Foot of a 52 kg robot arm; 3,000 a year. Datum: centre of the bed face, x to the rear, z up.

- Bed: M12 bolts at x, y = ±90; Ø6 pins at x = -88, y = ±62, 10 mm deep.
- Drive housing, lowered in from above: Ø220 pilot, seat at z = 180, nine M6 on Ø204 every 30° from 60° to 300°. Its motor, 80 mm square, hangs at x = 62 down to z = 22.
- Turning shoulder: starts at z = 214.5. Its zero mark is a Ø5 hole on the -y side, at x = 0, z = 218.5.
- Connector plate at x = 160.5: 149 mm wide, z = 12.5 to 213.5, eight M4 at y = ±69, z = 36, 86, 110, 190.
- Round bottom plate: Ø187 × 2, six M4 on Ø177.
- Side pad: one M6 at x = 118, z = 162, seat y = -81.
- Upright crash pin: x = 132.5, Ø28 shank from z = 155 to 190. It takes up to 17 kN sideways at z = 220.
- Tilting: the shoulder's drive, with its axis at z = 399, gives 459 N m at peak; the arm's side thrust at that height adds to this at the bed. Indoors, visible.

The base must be a stiff shell, open above, below and behind, with accurate seats inside. At 3,000 a year I cast it in A356 by gravity in a steel die, round one sand core, then harden, mill and paint it.

A barrel with walls of about 7 mm grows out of a 16 mm foot and runs into a rear box that ends at the connector plate. The wall thins to about 4.6 mm beside the Ø220 pilot. An inner ledge carries the drive housing. The screws leave out the rear, where the barrel opens into the box.

The crash pin sets the boss. At 17 kN the moment about the middle of the shank is 17 × 47.5 = 808 N m, so the peak pressure is 17,000/(28 × 35) + 6 × 808,000/(28 × 35²) = 159 MPa. The boss is Ø44, leaving 8 mm round the pin, and a 10 mm rib ties it across the box. The bottom opening is Ø164, for reaching the motor.

The model, in build123d:

```python
"""Base."""

import math
from functools import cache
from itertools import pairwise
from typing import NamedTuple
from build123d import *

WALL = 7
DRAFT = math.tan(math.radians(1.5))
LEAD_IN = 0.5  # chamfer at the mouth of each seat
PLAY = 0.04  # a pilot is so much smaller than its bore
PRINT = 15  # a cored room runs so far past its opening
OVER = 6  # a skin runs so far past a face that is machined
PITCH = {2.5: 0.45, 3: 0.5, 4: 0.7, 5: 0.8, 6: 1, 8: 1.25, 10: 1.5, 12: 1.75}
CLEARANCE = {2.5: 2.9, 3: 3.4, 4: 4.5, 5: 5.5, 6: 6.6, 8: 9, 12: 13.5}
HEAD = {2.5: 4.5, 3: 5.5, 4: 7, 5: 8.5, 6: 10, 8: 13, 12: 18}  # ISO 4762
DRILL_POINT = math.tan(math.radians(20))  # height of a 140 degree point over its radius
FOOT, FOOT_HEIGHT, FOOT_CORNER, FOOT_TAPER = 210, 16, 6, 2.5  # the foot's sides fall back toward its corners
BASE_TOP, BARREL_LOW_R, BARREL_TOP_R = 214, 104.5, 117
BARREL_FLARE = [(120, 13), (107, 16.5, 8), (104, 28)]  # radius, height, fillet
BOX_HALF, BOX_BOTTOM, BOX_END, BOX_BEVEL, BOX_BLEND = 75, 12, 160.5, 14, 12
PAD_AT = (118, 162)
PAD_SIZE = 54
PAD_SEAT = -81
PAD_PEAK = 17
PAD_CORNER = 6
MARK_R = 4.5
MARK_LOW = 203
MARK_FACE = -118.5
SIDES = (-1, 1)
LEAST_DRAFT = math.tan(math.radians(0.6))


def polar(radius, angle, centre=(0, 0)):
    return centre[0] + radius * math.cos(math.radians(angle)), centre[1] + radius * math.sin(math.radians(angle))


def bolt_circle(diameter, count, start=0, centre=(0, 0)):
    return [polar(diameter / 2, start + 360 * k / count, centre) for k in range(count)]


def four(u, v, centre=(0, 0)):
    return [(centre[0] + a * u, centre[1] + b * v) for a, b in ((1, 1), (-1, 1), (-1, -1), (1, -1))]


class Bolts(NamedTuple):
    """A set of screws and the holes that they take."""
    way: str  # from the tapped face toward the heads
    level: float  # of the tapped face
    spots: list  # the other two coordinates, in the order x, y, z
    d: float
    length: float
    grip: float = 0  # thickness under the head
    through: float = 0  # thickness of the tapped wall, if the holes pass it
    standard: str = "ISO4762"

    def at(self, height):
        return self.level + (height if self.way[0] == "+" else -height)

    @property
    def thread(self):
        return self.through or self.length - self.grip + 2 * PITCH[self.d]

    @property
    def drilled(self):
        return self.thread + 2 * PITCH[self.d]


BUTTON, SUNK, GRUB = "ISO7380", "ISO10642", "ISO4026"
TICK_WIDTH = 2


class Tick(NamedTuple):
    """A zero mark: a notch in a face, from that radius out over the edge. The shoulder stands at zero when its hole is over the notch."""
    way: str
    level: float
    radius: float
    angle: float
    depth: float
    centre: tuple = (0, 0)
    length: float = 4

    @property
    def ends(self):
        return [polar(radius, self.angle, self.centre) for radius in (self.radius, self.radius + self.length)]

    at = Bolts.at


PIN_D = 4
PIN_LENGTH = 12
FLOOR_SEAT, FLOOR_WASHER = 14, (13, 20, 2)
FLOOR_SEAT_D, FLOOR_SEATS = 70, four(97, 111)  # the bolts' seats run out at the foot's sides
FLOOR_BOLTS = Bolts("+Z", 0, four(90, 90), 12, 35, FLOOR_SEAT + FLOOR_WASHER[2])
MARK_GROOVE = Tick("+Z", BASE_TOP, -MARK_FACE - 0.5, -90, 6)
GUIDE_PINS, GUIDE_PIN_D, GUIDE_PIN_DEPTH = [(-88, 62 * side) for side in SIDES], 6, 10
HATCH_D, HATCH_RECESS, HATCH_DEPTH, SHEET = 164, 188, 5, 2
HATCH_SCREWS = Bolts("-Z", HATCH_DEPTH, bolt_circle(177, 6), 4, 8, SHEET, 0, BUTTON)
PLATE_THICK, PLATE_RIM, PLATE_RIM_DEPTH = 4, 12, 14
PLATE_SCREWS = Bolts("+X", BOX_END, [(69 * side, z) for side in SIDES for z in (36, 86, 110, 190)[::side]], 4, 12, PLATE_THICK)
PAD_SCREW = Bolts("-Y", PAD_SEAT, [PAD_AT], 6, 25, PAD_PEAK, -PAD_SEAT - BOX_HALF + WALL, SUNK)
STOP1_AT = (132.5, 0)
STOP1_D = 28
STOP1_FOOT = 155
STOP1_BOSS, STOP1_BOSS_LOW, STOP1_CORE, STOP1_RIB = 44, 150, 22, (10, 186)  # the rib across the box: thickness and lower edge
STOP1_SCREW = Bolts("+X", STOP1_AT[0] + STOP1_BOSS / 2, [(0, 172)], 6, 8, -PLAY / 2, 9, GRUB)
CASE_D = 220
CASE_SEAT = 180
BASE_ROOM = [(HATCH_D / 2, -PRINT), (HATCH_D / 2, 17), (98, 18, 5), (105, 140, 10), (94, 158, 5), (94, CASE_SEAT + 2), (CASE_D / 2 - 2, CASE_SEAT + 2), (CASE_D / 2 - 2, BASE_TOP + PRINT)]
CASE_SCREWS = Bolts("+Z", CASE_SEAT, [polar(102, angle) for angle in range(60, 301, 30)], 6, 25, 12)
WAY = {"+X": Vector(1, 0, 0), "-X": Vector(-1, 0, 0), "+Y": Vector(0, 1, 0), "-Y": Vector(0, -1, 0), "+Z": Vector(0, 0, 1), "-Z": Vector(0, 0, -1)}
FAR = 600  # beyond every piece


def spot(axis, level, u=0, v=0):
    """The point at that level along the axis; u and v are the other two coordinates, in the order x, y, z."""
    return Vector({"X": (level, u, v), "Y": (u, level, v), "Z": (u, v, level)}[axis[-1]])


def arcs_round(circles, inset=0):
    """The arcs (start, middle, end) of a belt that runs anticlockwise round circles (u, v, radius); a negative radius is a hollow."""
    circles = [(u, v, r - inset) for u, v, r in circles]
    normals = [math.degrees(math.atan2(b[1] - a[1], b[0] - a[0]) - math.acos((a[2] - b[2]) / math.dist(a[:2], b[:2]))) for a, b in pairwise(circles + circles[:1])]
    arcs = []
    for k, (u, v, r) in enumerate(circles):
        sweep = (normals[k] - normals[k - 1]) % math.copysign(360, r)
        arcs.append([polar(r, normals[k - 1] + sweep * share, (u, v)) for share in (0, 0.5, 1)])
    return arcs


def arcs_at(corners):
    """The same for a polygon of corners (u, v) or (u, v, fillet); a sharp corner gives one point."""
    arcs = []
    for k, corner in enumerate(corners):
        if len(corner) == 2:
            arcs.append([corner])
            continue
        here = Vector(corner[:2])
        back, ahead = ((Vector(other[:2]) - here).normalized() for other in (corners[k - 1], corners[(k + 1) % len(corners)]))
        half = math.acos(back.dot(ahead)) / 2
        run, rise = corner[2] / math.tan(half), corner[2] / math.sin(half) - corner[2]
        arcs.append([(p.X, p.Y) for p in (here + back * run, here + (back + ahead).normalized() * rise, here + ahead * run)])
    return arcs


def outline(arcs, place):
    """The closed wire of these arcs and the lines between them; place(u, v) gives each point in space."""
    arcs = [[place(*point) for point in arc] for arc in arcs]
    edges = []
    for arc, following in pairwise(arcs + arcs[:1]):
        if len(arc) == 3:
            edges.append(Edge.make_three_point_arc(*arc))
        edges.append(Edge.make_line(arc[-1], following[0]))
    return Wire(edges)


def oblong(u0, u1, v0, v1, radius):
    """The corner circles of a rounded rectangle."""
    return [(u1 - radius, v1 - radius, radius), (u0 + radius, v1 - radius, radius), (u0 + radius, v0 + radius, radius), (u1 - radius, v0 + radius, radius)]


def slab(axis, circles, *levels):
    """The outline round the circles, drawn along the axis through levels; (level, inset) gives draft and bevels."""
    levels = [level if isinstance(level, tuple) else (level, 0) for level in levels]
    wires = [outline(arcs_round(circles, inset), lambda u, v: spot(axis, level, u, v)) for level, inset in levels]
    if len({inset for _, inset in levels}) == 1:
        return Solid.extrude(Face(wires[0]), spot(axis, levels[-1][0] - levels[0][0]))
    return Solid.make_loft(wires, ruled=True)


def prism(axis, corners, start, end):
    return Solid.extrude(Face(outline(arcs_at(corners), lambda u, v: spot(axis, start, u, v))), spot(axis, end - start))


def revolved(axis, corners, centre=(0, 0)):
    """The closed profile of corners (radius, level) or (radius, level, fillet), turned about the axis."""
    profile = outline(arcs_at(corners), lambda r, level: spot(axis, level, centre[0] + r, centre[1]))
    return Solid.revolve(Face(profile), 360, Axis(spot(axis, 0, *centre), spot(axis, 1)))


def turned(axis, corners, centre=(0, 0)):
    """The same, solid down to the axis."""
    return revolved(axis, [(0, corners[0][1]), *corners, (0, corners[-1][1])], centre)


def rod(axis, diameter, start, end, centre=(0, 0)):
    return turned(axis, [(diameter / 2, start), (diameter / 2, end)], centre)


def seat(axis, diameter, mouth, floor, centre=(0, 0), edge=LEAD_IN):
    """A bore with a lead-in at its mouth."""
    r = diameter / 2
    return turned(axis, [(r + edge, mouth), (r, mouth + math.copysign(edge, floor - mouth)), (r, floor)], centre)


def block(x=(-FAR, FAR), y=(-FAR, FAR), z=(-FAR, FAR)):
    return Solid.make_box(*(abs(b - a) for a, b in (x, y, z)), Plane(origin=(min(x), min(y), min(z))))


def tapped(bolts):
    """The threaded holes of a set of screws, with the drill's run-out where they are blind."""
    r, core = bolts.d / 2, (bolts.d - PITCH[bolts.d]) / 2
    steps = [(r, 0.5), (r, -bolts.thread)]
    if not bolts.through:
        steps += [(core, -bolts.thread), (core, -bolts.drilled), (0.05, -bolts.drilled - core * DRILL_POINT)]
    return [turned(bolts.way, [(radius, bolts.at(height)) for radius, height in steps], at) for at in bolts.spots]


def cleared(bolts, sunk=0):
    """Their clearance holes, under counterbores that are so deep."""
    r, head = CLEARANCE[bolts.d] / 2, HEAD[bolts.d] / 2 + 0.5
    steps = [(r, -1), (r, bolts.grip), (head, bolts.grip), (head, bolts.grip + sunk)] if sunk else [(r, -1), (r, bolts.grip + 1)]
    return [turned(bolts.way, [(radius, bolts.at(height)) for radius, height in steps], at) for at in bolts.spots]


def pin_holes(way, level, spots, d=PIN_D, depth=PIN_LENGTH / 2 + 1):
    return [rod(way, d, level, level - depth * WAY[way].dot(Vector(1, 1, 1)), at) for at in spots]


def notch(tick):
    return slab(tick.way, [(*end, TICK_WIDTH / 2) for end in tick.ends], tick.at(0.5), tick.at(-tick.depth))


def box_corners(inset=0):
    """The rear box seen from behind; its bottom rises to both sides of the parting."""
    half, top, bottom = BOX_HALF - inset, BASE_TOP - inset, BOX_BOTTOM + inset
    rise = 0 if inset else OVER
    side = [(half, bottom + DRAFT * half, 5), (half, top - BOX_BEVEL, 8), (half - BOX_BEVEL - rise, top + rise, 4)]
    return [(0, bottom), *side, *((-y, z, r) for y, z, r in reversed(side))]


def square(centre, size, radius):
    return oblong(centre[0] - size / 2, centre[0] + size / 2, centre[1] - size / 2, centre[1] + size / 2, radius)


@cache
def base_skin():
    corner = (FOOT / 2 - FOOT_TAPER) * math.sqrt(2)
    foot = [point for turn in range(0, 360, 90) for point in ((*polar(FOOT / 2, turn), 200), (*polar(corner, turn + 45), FOOT_CORNER))]
    low, box, flare = FOOT_HEIGHT - LEAST_DRAFT * FOOT, prism("X", box_corners(), FOOT / 4, BOX_END + OVER), FOOT_HEIGHT + 4
    with BuildPart() as barrel:
        add([turned("Z", [(BARREL_LOW_R, BOX_BOTTOM + 2), (BARREL_TOP_R, BASE_TOP + OVER)]), box])
        trim(z=(flare, BASE_TOP + OVER - 2))
        fillet([edge for edge in barrel.faces().filter_by(GeomType.CONE).edges() if edge.geom_type not in (GeomType.CIRCLE, GeomType.LINE)], BOX_BLEND)
    with BuildPart() as skin:
        add(prism("X", [(-FOOT, -OVER), (FOOT, -OVER), (FOOT, low), (0, FOOT_HEIGHT), (-FOOT, low)], -FOOT, FOOT))
        add(turned("Z", BARREL_FLARE))
        add(prism("Z", foot, -OVER, BASE_TOP), mode=Mode.INTERSECT)
        add([barrel.part, box & block(z=(0, flare))])
        add(slab("Y", square(PAD_AT, PAD_SIZE + 2, PAD_CORNER + 1), PAD_SEAT, (PAD_SEAT + 12, -3)))
        add(slab("Y", [(0, MARK_LOW, MARK_R), (0, BASE_TOP, MARK_R)], MARK_FACE, (MARK_FACE + 5, -1)))
    return skin.part


def cut(*tools):
    """Takes solids and lists of solids away from the part that is being built."""
    for tool in tools:
        add(tool, mode=Mode.SUBTRACT, clean=False)


def trim(**limits):
    """Faces the part that is being built to these limits."""
    add(block(**limits), mode=Mode.INTERSECT, clean=False)


@cache
def base_room():
    with BuildPart() as room:
        add(turned("Z", BASE_ROOM))
        add(prism("X", box_corners(WALL), FOOT / 5, BOX_END - PLATE_RIM_DEPTH))
        add(prism("X", box_corners(PLATE_RIM), FOOT / 2, BOX_END + PRINT))
        cut(rod("Z", STOP1_BOSS, STOP1_BOSS_LOW, BASE_TOP, STOP1_AT))
        cut(block(x=[STOP1_AT[0] + side * STOP1_RIB[0] / 2 for side in SIDES], z=(STOP1_RIB[1], BASE_TOP)))
        add(rod("Z", STOP1_CORE, STOP1_BOSS_LOW - 1, BASE_TOP + PRINT, STOP1_AT))
    return room.part


with BuildPart() as base:
    add(base_skin())
    cut(base_room())
    trim(x=(-FAR, BOX_END), z=(0, BASE_TOP))
    cut(seat("Z", CASE_D, BASE_TOP, CASE_SEAT), rod("Z", HATCH_RECESS, 0, HATCH_DEPTH))
    cut([rod("Z", FLOOR_SEAT_D, FLOOR_SEAT, FLOOR_SEAT + OVER, at) for at in FLOOR_SEATS])
    cut(seat("Z", STOP1_D, BASE_TOP, STOP1_FOOT, STOP1_AT), notch(MARK_GROOVE))
    cut(cleared(FLOOR_BOLTS), pin_holes("-Z", 0, GUIDE_PINS, GUIDE_PIN_D, GUIDE_PIN_DEPTH))
    cut(*map(tapped, (CASE_SCREWS, HATCH_SCREWS, PLATE_SCREWS, PAD_SCREW, STOP1_SCREW)))

result = base.part
```
